A cover is needed round the encoder and circuit board at the back of a servo motor, with a seat for the feedback connector. Its front end meets, through a rubber gasket 0.4 mm thick as fitted, the motor's rear shield, which has an 86 mm bore, 3.5 mm deep, and four M3 threads on a 92.5 mm circle. Taking the cover's front face as datum, the contents are up to 80 mm across and reach 50.5 mm back; a lid with an O-ring on its 86 mm spigot, 5.5 mm long, closes the rear at 52 mm. The lid's long M3 screws pass through to the shield. The connector points outward 23 mm behind the datum, its seat 50 mm from the axis and turned 22.5° from the middle between two screws, clockwise as seen from behind. It has a 33 × 25 mm flange, M2.5 screws at 27.8 × 19.8 mm and an 18 mm body. The motor is hosed down and reaches 105 °C. Yearly need: 6,000.

The shape is a tube with a seat on its side, and every hollow can be pulled out along the axis. That suits a die casting in A380 without slides. The two ends are turned afterwards and the connector's seat is milled.

The tube is 92 mm across at the front and drafts by 0.6° outside. At the rear seat its wall is about 2.5 mm. Four 8 mm bosses run the full length and guide the long screws through 3.4 mm holes. A 3 mm front spigot with 0.15 mm of play centres the cover.

The connector's pad is 35 mm wide and 39 mm long. It is hollowed from the front by a tunnel 22 mm wide, whose roof lies 5 mm under the seat. The tunnel gives the wires room. It stays narrower than the 27.8 mm screw spacing, so the blind M2.5 holes end in solid metal and cannot leak.

The part in CadQuery (millimetres):

```python
"""Feedback cover."""

from math import radians, tan
import cadquery as cq

STOCK = 0.5  # left on castings where they are machined
LEAD = 0.5  # lead-in chamfers
CLEAR = {2.5: 2.7, 3: 3.4, 4: 4.5, 5: 5.5}
PITCH = {2.5: 0.45, 3: 0.5, 4: 0.7, 5: 0.8}
RUN_OUT = 2.5  # pitches of core hole under a blind thread
BODY = 98
SPIGOT_D = 86
SEAT_L = 6
WEB = 3.5
COVER_D, COVER_L, COVER_DRAFT, COVER_CORE_DRAFT = 92, 52, 0.6, 1
BOSS_CIRCLE, BOSS_D = 92.5, 8
PAD_LEAN, PAD_W, PAD_L, PAD_TOP, PAD_SOCKET = 22.5, 35, 39, 50, 23
COVER_SPIGOT_L, COVER_SPIGOT_BORE, TUNNEL_W, TUNNEL_TOP = 3, 81, 22, 45  # the pad is hollow
COVER_PLAY = 0.15
FEEDBACK_SCREWS = (27.8, 19.8)
SOCKET_HOLE = 18
SOCKET_WALL = 11
SOCKET_TAPPED = 5.7


def lean(height, angle):
    return height * tan(radians(angle))


def turned(points):
    """A round piece from its half section, through (r, z)."""
    return cq.Workplane("XZ").polyline(points).close().revolve(360, (0, 0, 0), (0, 1, 0))


def core_depth(d, thread):
    return thread + RUN_OUT * PITCH[d]


def tapped(spots, d, thread):
    """Blind tapped holes, down from the points on a workplane."""
    thread_holes = spots.circle(d / 2).extrude(-thread)
    core_holes = spots.circle((d - PITCH[d]) / 2).extrude(-core_depth(d, thread))
    return thread_holes.union(core_holes)


def spigot(z, way, length, play):
    """A spigot's outside, from its shoulder at z to its tip."""
    r = (SPIGOT_D - play) / 2
    return [(r, z), (r, z + way * (length - LEAD)), (r - LEAD, z + way * length)]


def seat(z, way):
    """The bore for a spigot, from its mouth at z to its floor."""
    r = SPIGOT_D / 2
    return [(r + LEAD, z), (r, z + way * 2 * LEAD), (r, z + way * SEAT_L)]


PAD = cq.Plane(origin=(0, PAD_TOP, PAD_SOCKET), xDir=(1, 0, 0), normal=(0, 1, 0))
COVER_SPIGOT = spigot(0, -1, COVER_SPIGOT_L, COVER_PLAY)


def cover_bosses(z=0):
    return cq.Workplane("XY", origin=(0, 0, z)).polarArray(BOSS_CIRCLE / 2, 45 + PAD_LEAN, 360, 4)


def pad_outline(more):
    x, y = PAD_W / 2 + more, PAD_TOP + 0.25 + more
    return [(-x, BODY / 3), (x, BODY / 3), (x, y), (-x, y)]


def tunnel_outline(plane, less):
    x, low, top = TUNNEL_W / 2 - less, BODY / 3 + less, TUNNEL_TOP - less
    return (
        plane.moveTo(-x, low)
        .lineTo(x, low)
        .lineTo(x, top - 1)
        .tangentArcPoint((-1, 1))
        .lineTo(-x + 1, top)
        .tangentArcPoint((-1, -1))
        .close()
    )


def pad_tunnel():
    step = lean(PAD_L, COVER_CORE_DRAFT)
    start = -COVER_SPIGOT_L - 1
    mouth = tunnel_outline(cq.Workplane("XY", origin=(0, 0, start)), 0)
    return tunnel_outline(mouth.workplane(offset=PAD_L - WEB - start), step).loft(ruled=True)


def feedback_cover_casting():
    length, bore, tip = COVER_L + 2 * STOCK, SPIGOT_D / 2 - 0.25, -COVER_SPIGOT_L - STOCK
    step, pad_step = lean(length, COVER_DRAFT), lean(PAD_L, COVER_DRAFT)
    body = turned([
        (0, tip),
        (SPIGOT_D / 2 + STOCK, tip),
        (SPIGOT_D / 2 + STOCK + 0.2, -STOCK),
        (COVER_D / 2, -STOCK),
        (COVER_D / 2 - step, COVER_L + STOCK),
        (0, COVER_L + STOCK),
    ])
    bosses = cover_bosses(-STOCK).circle(BOSS_D / 2).extrude(length, taper=COVER_DRAFT)
    pad = (
        cq.Workplane("XY", origin=(0, 0, -STOCK))
        .polyline(pad_outline(pad_step))
        .close()
        .workplane(offset=PAD_L + STOCK)
        .polyline(pad_outline(0))
        .close()
        .loft(ruled=True)
    )
    core = turned([
        (0, tip),
        (COVER_SPIGOT_BORE / 2, tip),
        (COVER_SPIGOT_BORE / 2 - 0.3, 1),
        (bore - lean(length, COVER_CORE_DRAFT), 2.5),
        (bore, COVER_L + STOCK),
        (0, COVER_L + STOCK),
    ])
    return body.union(bosses).union(pad).cut(core).cut(pad_tunnel())


machined = turned([
    (BODY, 0),
    *COVER_SPIGOT,
    (0, -COVER_SPIGOT_L),
    (0, COVER_L - SEAT_L),
    *seat(COVER_L, -1)[::-1],
    (BODY, COVER_L),
])

cover = (
    feedback_cover_casting()
    .intersect(machined)
    .cut(cover_bosses().circle(CLEAR[3] / 2).extrude(COVER_L))
    .cut(cq.Workplane(PAD).rect(2 * PAD_W, 2 * COVER_L).extrude(2))
    .cut(cq.Workplane(PAD).circle(SOCKET_HOLE / 2).extrude(-SOCKET_WALL))
    .cut(tapped(cq.Workplane(PAD).rarray(*FEEDBACK_SCREWS, 2, 2), 2.5, SOCKET_TAPPED))
)

result = cover
```
